Each channel of our twelve-channel hand pipette needs a lower end that carries the disposable tip and serves as the piston's cylinder. Heights are from its lower end.

- Tip: bore 5.2 mm at the mouth, narrowing 0.07 mm per mm. The mouth comes to rest at 6.5 mm. Two silicone O-rings, 3.6 × 0.8 mm, seal and hold it.
- Piston: 4 mm, its end moving between 35.5 and 16.5 mm.
- Frame: an M8 × 0.75 thread from 33 mm up, with a flat holder face, 7.1 mm across, at 39 mm.
- Seal: clamped against that face. Flange 6.1 × 0.8 mm, with a lip 5.3 mm across hanging 1.4 mm below it.
- Ejector slot around it: 5.8 mm wide at 10.5 mm, 6.3 mm from 19 mm up. The ejector's lower end, with this slot, comes off before the cones are undone.

Pitch is 9 mm. It must undo from below for new seals. A tip may be pushed up with 50 N. It meets ethanol and 121 °C steam. We need 36,000 a year.

The outside copies the tip's taper: 4.75 mm at the end, before its edge is rounded, gives 4.75 + 0.07 × 6.5 = 5.205 mm at the tip's mouth, so a 5.2 mm bore just wedges there.

The O-ring grooves sit at 2.8 and 4.7 mm with a 3.7 mm floor. The tip's bore leaves 0.62 and 0.69 mm for the 0.8 mm cord, a squeeze of 22% and 14%.

Inside, a 4.3 mm bore clears the piston by 0.15 mm all round. It runs to 16 mm, 0.5 mm below the piston's lowest point, which keeps the dead air small. A 1.3 mm hole goes on to the tip. The seal's recess is 0.65 mm deep, so tightening the thread squeezes the 0.8 mm flange 19%.

It is turned from aluminium 6061 and anodised. A 4.5 mm spanner square is milled at 11.2 to 14.2 mm, above the tip and beside the narrow hole. Beside the piston bore its flats would leave only 0.1 mm of wall.

The model, in CadQuery:

```python
"""Tip cone."""

import math
import cadquery as cq

CONE_END, CONE_TAPER, CONE_D, CONE_L, CONE_NOSE = 4.75, 0.07, 6, 39, 1.2  # mates: tip cone 200
CONE_RINGS, CONE_GROOVE_D, CONE_GROOVE_W, CONE_HOLE = (2.8, 4.7), 3.7, 1.1, 1.3
CONE_BORE, CONE_FLOOR, GLAND_D, GLAND_H, LIP_ROOM_D, LIP_ROOM_H = 4.3, 16, 6.2, 0.65, 5.5, 2.3
SQUARE_AF, SQUARE_Z, SQUARE_H = 4.5, 11.2, 3  # for a spanner, once the ejector's lower end is off
FINE_D = 8
CARRIER_Z = 33


def turned(profile):
    """A solid of revolution about z from (diameter, height) corners."""
    return (
        cq.Workplane("XZ")
        .polyline([(d / 2, z) for d, z in profile])
        .close()
        .revolve(360, (0, 0), (0, 1))
    )


def groove(z, width, floor, outside):
    """The corners of a groove whose middle is at z, upward."""
    return [(outside, z - width / 2), (floor, z - width / 2), (floor, z + width / 2), (outside, z + width / 2)]


def drill_point(d):
    return d / 2 / math.tan(math.radians(59))


def cone_d(z):
    return CONE_END + CONE_TAPER * z


outside = [(CONE_END, 0), *[p for z in CONE_RINGS for p in groove(z, CONE_GROOVE_W, CONE_GROOVE_D, 0)], (CONE_D, (CONE_D - CONE_END) / CONE_TAPER)]
outside = [(d or cone_d(z), z) for d, z in outside] + [(CONE_D, CARRIER_Z), (FINE_D - 1, CARRIER_Z), (FINE_D, CARRIER_Z + 0.5), (FINE_D, CONE_L - 0.5), (FINE_D - 1, CONE_L)]
inside = [(GLAND_D, CONE_L), (GLAND_D, CONE_L - GLAND_H), (LIP_ROOM_D, CONE_L - GLAND_H), (LIP_ROOM_D, CONE_L - LIP_ROOM_H), (CONE_BORE, CONE_L - LIP_ROOM_H),
          (CONE_BORE, CONE_FLOOR), (CONE_HOLE, CONE_FLOOR - drill_point(CONE_BORE - CONE_HOLE)), (CONE_HOLE, 0)]

cone = (
    turned(outside + inside)
    .faces("<Z")
    .edges(cq.selectors.RadiusNthSelector(-1))
    .fillet(CONE_NOSE)
)
around_square = (
    cq.Workplane("XY", origin=(0, 0, SQUARE_Z))
    .circle(CONE_D)
    .rect(SQUARE_AF, SQUARE_AF)
    .extrude(SQUARE_H)
)

result = cone.cut(around_square)
```
